This leg holds up one end of the crossbeam of a slab loader that stands in wet quartz dust; 30 are needed a year. Measured from the top of its foot plate, which is 560 mm along the bridge by 390 mm across, the underside of its 360 by 240 mm top flange lies at 1,720 mm, and 12 mm thick gussets, 300 mm high, stand against it at the foot: 110 mm either side of the middle on the two faces that run along the bridge, 50 mm either side on the other two. It carries 10.5 kN downward, and a carriage that runs into its buffers pushes 12 kN along the bridge, 1,801 mm above the foot plate.

The sideways push decides the section, not the weight. As a cantilever the leg sees 12 kN × 1.80 m = 21.6 kN m at its foot.

I take S235 tube, 260 × 140 × 6, with the long side along the bridge. Its section modulus is about 314,000 mm³, so the push makes 69 MPa. The 10.5 kN add only 2 MPa.

The tube's corners have a 12 mm radius, which leaves flats out to 118 and 58 mm from the middle. The gussets' outer faces lie at 116 and 56 mm, so all of them stand on flat wall.

The leg is one square saw cut at each end, 1,720 mm apart, with no holes. Foot plate and flange are welded on, and the whole is then painted.

The model, in OpenSCAD:

```openscad
// Far leg.

$fn = 96;

LEG_TUBE = [260, 140, 6];
FLOOR_T = 25;
FOOT_T = 20;
FOOT_TOP = FLOOR_T + FOOT_T;
BEAM_TUBE = [150, 300, 6];
BRIDGE_BOTTOM = 1465;
BRIDGE_TOP = BRIDGE_BOTTOM + BEAM_TUBE[1];

module rounded_rectangle(w, h, r) {
    offset(r = r)
        square([w - 2 * r, h - 2 * r], center = true);
}

// Cold-formed hollow section, EN 10219: corner radius twice the wall.
module tube_section(tube) {
    w = tube[0];
    h = tube[1];
    wall = tube[2];
    difference() {
        rounded_rectangle(w, h, 2 * wall);
        rounded_rectangle(w - 2 * wall, h - 2 * wall, wall);
    }
}

tube = LEG_TUBE;
length = BRIDGE_TOP - FOOT_TOP;

linear_extrude(height = length)
    tube_section(tube);
```
